Design the watertight case of the joint that raises an underwater vehicle's claw, for 100 m of sea water. Datum: the joint's axis and face A, 5 mm outboard of the arm; x forward, y up. A shaft enters at A through a 22 × 35 × 5 lip seal with a 1.5 mm backing ring, and two 6804 bearings (20 × 32 × 7) that start 7 and 21 mm deep. A spacer ring fills the bore between them; its outer groove, 16 to 19 mm from A, and a cross hole let test air through. A 12 N m servo, 34 × 62 × 34 mm, stands 31 mm deep: pilot Ø29, M4 screws at x ±11, y −22 and −40, upper end at y 15. Its lead plugs into its output face at y −31, where the plug stands out 3 mm. An 8 mm lid, recessed 5 mm inside, lies against the frame plate, 68.5 mm from A. Two M5 bolts come through that plate at x 7 and −15, y 28. A 5 mm lead enters from below by an M10 × 1 gland, with 90 mm of spare cores to stow. The front carries a leak-test port under a 32 mm square cover, held by four M3 screws 22 mm apart. 12 a year.

Seal, bearings and servo must share one axis, so their bores (35, 32.03 and 29 mm) are cut from face A in one setting. At 12 a year the case is milled from a 6061 block in two set-ups on a five-axis machine, which also reaches the gland's and the test port's sides.

The servo's room is 35 × 66 mm and 29.5 deep; the servo's last 4.5 mm stand in the lid's recess. Its walls are 6.5 mm or more. Even taken as a cantilever 29.5 mm deep, such a wall sees 1.0 × 29.5² / 2 × 6 / 6.5² = 62 MPa, far below the alloy's yield. The case's thinnest outer wall, 4.5 mm, lies above the seal's bore; as a ring it sees about 1.0 × 22 / 4.5 = 5 MPa.

A bay, 14 mm wide and 20 deep, is sunk under the servo between its screws. The gland opens into it, and the spare cores fold there.

The lid seats metal to metal, with an O-ring in a groove 1.2 mm outside the room. Two ears carry the M5 bolts outside the sealed space. The test port meets the bore between the bearings, and a 4 mm hole links that place to the bay, so one test reaches lid, gland and shaft seal.

The part in FreeCAD (millimetres):

```python
"""Shoulder box."""

from math import sin, tan
import FreeCAD as App
import Part
from FreeCAD import Vector

SEAL_W = 5
BOX_LENGTH = 60.5
BOX_FRONT = 27
BOX_REAR = 24
BOX_TOP = 22
BOX_BOTTOM = 57
BOX_CORNER = 4.5
SERVO_TOP = 15
SERVO_ROOM = (35, 66)
SERVO_CORNER = 7
SERVO_PILOT = (29, 1.5)
SERVO_SCREW_X = 11
SERVO_SCREW_Y = (-22, -40)
BAY_W = 14
BAY_TOP = -20
BAY_FLOOR = 11
BAY_CORNER = 6
BOX_GLAND_Z = 18
SHOULDER_SEAL = (22, 35)
SEAL_BACKER = (22.8, 34.7, 1.5)
SHOULDER_BEARING_Z = (7, 21)
BOX_FLOOR = 31
TEST_LINK_D = 4
EAR_D, EAR_SPOTS, EAR_RISE, EAR_FROM, EAR_TO = 12, (7, -15), 28, 8.5, 36
COVER_SCREW = 11
BOX_COVER_Z = 16.5
GROOVE_LAND = 1.2
GROOVE_W = 2
GROOVE_DEPTH = 1.15
TEST_PORT_D = 3
X, Y, Z = Vector(1, 0, 0), Vector(0, 1, 0), Vector(0, 0, 1)
GLUE_PLAY = 0.03  # for retaining compound
SIDES = (1, -1)
COARSE = {2: 0.4, 2.5: 0.45, 3: 0.5, 4: 0.7, 5: 0.8, 6: 1}
BEARINGS = {"684": (4, 5.6, 9, 4), "686": (6, 8.2, 13, 5), "6804": (20, 23.8, 32, 7), "6900": (10, 13.8, 22, 6)}  # bore, inner race, outside, width


def outline(*corners):
    """A face on XY through corners (x, y, radius)."""
    points, arcs, edges = [Vector(x, y, 0) for x, y, r in corners], [], []
    for k, p in enumerate(points):
        r = corners[k][2]
        a = (points[k - 1] - p).normalize()
        b = (points[(k + 1) % len(points)] - p).normalize()
        half = a.getAngle(b) / 2
        back = r / tan(half)
        arcs.append((p + a * back, p + (a + b).normalize() * (r / sin(half) - r), p + b * back))
    for k, (start, middle, end) in enumerate(arcs):
        edges.append(Part.Arc(start, middle, end).toShape())
        following = arcs[(k + 1) % len(arcs)][0]
        if (following - end).Length > 1e-6:
            edges.append(Part.LineSegment(end, following).toShape())
    return Part.Face(Part.Wire(edges))


def oblong(x0, x1, y0, y1, r):
    return outline((x0, y0, r), (x1, y0, r), (x1, y1, r), (x0, y1, r))


def block(face, z0, z1):
    """A face on XY, extruded from z0 to z1."""
    return face.translated(Z * z0).extrude(Z * (z1 - z0))


def hole(start, along, d, depth, **more):
    """A drilled hole."""
    return dict(at=start, along=along, d=d, depth=depth, **more)


def tapped(start, along, size, depth, pitch=None, through=False):
    """A tapped hole with so much thread."""
    lead = pitch or COARSE[size]
    drilled = depth + (4 if through else 2) * lead
    return hole(start, along, round(size - lead, 2), drilled, tap=size, tap_depth=depth + through * 2.5 * lead)


def drill(shape, holes):
    """Cuts the holes from the shape."""
    for h in holes:
        start, along, bore, depth = h["at"], h["along"], h["d"], h["depth"]
        cutter = Part.makeCylinder(bore / 2, depth + 1, start - along, along)
        cutter = cutter.fuse(Part.makeCone(bore / 2, 0, 0.3 * bore, start + along * depth, along))
        if "tap" in h:
            cutter = cutter.fuse(Part.makeCylinder(h["tap"] / 2, h["tap_depth"] + 1, start - along, along))
        shape = shape.cut(cutter)
    return shape


def around(room, by=0):
    """The rounded oblong that lies so far outside a room (x0, x1, y0, y1, corner)."""
    x0, x1, y0, y1, r = room
    return oblong(x0 - by, x1 + by, y0 - by, y1 + by, r + by)


def face_groove(room, z):
    """An O-ring's groove round a room, in a face at height z. Its inner wall bears the ring against the water."""
    outer = block(around(room, GROOVE_LAND + GROOVE_W), z - GROOVE_DEPTH, z)
    return outer.cut(block(around(room, GROOVE_LAND), z - GROOVE_DEPTH, z))


def cover_holes(place, wall):
    """Under a cover: its four screws, and the port through which the room is tested for leaks."""
    inward = place.Rotation.multVec(-Z)
    return [tapped(place.multVec(Vector(x, y, 0)), inward, 3, 5) for x, y in COVER_SPOTS] + [hole(place.Base, inward, TEST_PORT_D, wall + 1)]


BOX_ROOM = (-SERVO_ROOM[0] / 2, SERVO_ROOM[0] / 2, SERVO_TOP + 0.5 - SERVO_ROOM[1], SERVO_TOP + 0.5, SERVO_CORNER)
BOX_OUTLINE = oblong(-BOX_REAR, BOX_FRONT, -BOX_BOTTOM, BOX_TOP, BOX_CORNER)
BOX_SCREW_SPOTS = [(x, y) for x in (BOX_FRONT - BOX_CORNER, BOX_CORNER - BOX_REAR) for y in (BOX_CORNER - BOX_BOTTOM, BOX_TOP - BOX_CORNER)]
EAR_R, EAR_TOP = EAR_D / 2, EAR_RISE + EAR_D / 2
BOX_EARS = outline((-BOX_REAR, -BOX_BOTTOM, BOX_CORNER), (BOX_FRONT, -BOX_BOTTOM, BOX_CORNER), (BOX_FRONT, BOX_TOP, BOX_CORNER),
                   (EAR_SPOTS[0] + EAR_R, BOX_TOP, 4.5), (EAR_SPOTS[0] + EAR_R, EAR_TOP, EAR_R), (EAR_SPOTS[0] - EAR_R, EAR_TOP, EAR_R), (EAR_SPOTS[0] - EAR_R, BOX_TOP, 4.5),
                   (EAR_SPOTS[1] + EAR_R, BOX_TOP, 4.5), (EAR_SPOTS[1] + EAR_R, EAR_TOP, EAR_R), (-BOX_REAR, EAR_TOP, EAR_R))
RING_BORE, _, RING_SEAT, RING_W = BEARINGS["6804"]  # two, on the joint's axis
SHOULDER_BORES = [(SHOULDER_SEAL[1], SEAL_W + SEAL_BACKER[2]), (RING_SEAT + GLUE_PLAY, SHOULDER_BEARING_Z[1] + RING_W), (SERVO_PILOT[0], BOX_FLOOR)]  # lip seal and its backer, bearings, the servo's pilot: diameter, depth
COVER_SPOTS = [(x * COVER_SCREW, y * COVER_SCREW) for x in SIDES for y in SIDES]
BOX_COVER = App.Placement(Vector(BOX_FRONT, 0, BOX_COVER_Z), App.Rotation(Y, 90))
CABLE_BAY = oblong(-BAY_W / 2, BAY_W / 2, BOX_ROOM[2], BAY_TOP, BAY_CORNER)  # sunk in the floor under the servo, between its screws
BOX_GLAND = Vector(0, -BOX_BOTTOM, BOX_GLAND_Z)
SERVO_SPOTS = [(side * SERVO_SCREW_X, y) for side in SIDES for y in SERVO_SCREW_Y]
LID_THREADS = [tapped(Vector(x, y, BOX_LENGTH), -Z, 3, 9.5) for x, y in BOX_SCREW_SPOTS]
SERVO_THREADS = [tapped(Vector(x, y, BOX_FLOOR), -Z, 4, 7.2) for x, y in SERVO_SPOTS]
EAR_HOLES = [hole(Vector(x, EAR_RISE, EAR_FROM), Z, 5.5, EAR_TO - EAR_FROM + 1) for x in EAR_SPOTS]
TEST_LINK = hole(BOX_GLAND, Y, TEST_LINK_D, BOX_BOTTOM - RING_SEAT / 2 + 1)  # through the gland's hole and across the bay, into the bore between the bearings
BOX_SIDE_HOLES = cover_holes(BOX_COVER, BOX_FRONT - RING_SEAT / 2) + [tapped(BOX_GLAND, Y, 10, BOX_BOTTOM + BOX_ROOM[2], 1, True), TEST_LINK]

part = block(BOX_OUTLINE, 0, BOX_LENGTH)
part = part.fuse(block(BOX_EARS, EAR_FROM, EAR_TO)).removeSplitter()
part = part.cut(block(around(BOX_ROOM), BOX_FLOOR, BOX_LENGTH))
part = part.cut(block(CABLE_BAY, BAY_FLOOR, BOX_FLOOR))
part = part.cut(face_groove(BOX_ROOM, BOX_LENGTH))
for d, depth in SHOULDER_BORES:
    part = part.cut(Part.makeCylinder(d / 2, depth))
part = part.cut(Part.makeCone(SHOULDER_BORES[0][0] / 2 + 0.4, SHOULDER_BORES[0][0] / 2, 0.4))
part = drill(part, LID_THREADS + SERVO_THREADS + EAR_HOLES + BOX_SIDE_HOLES)

result = part.removeSplitter()
Part.show(result)
```
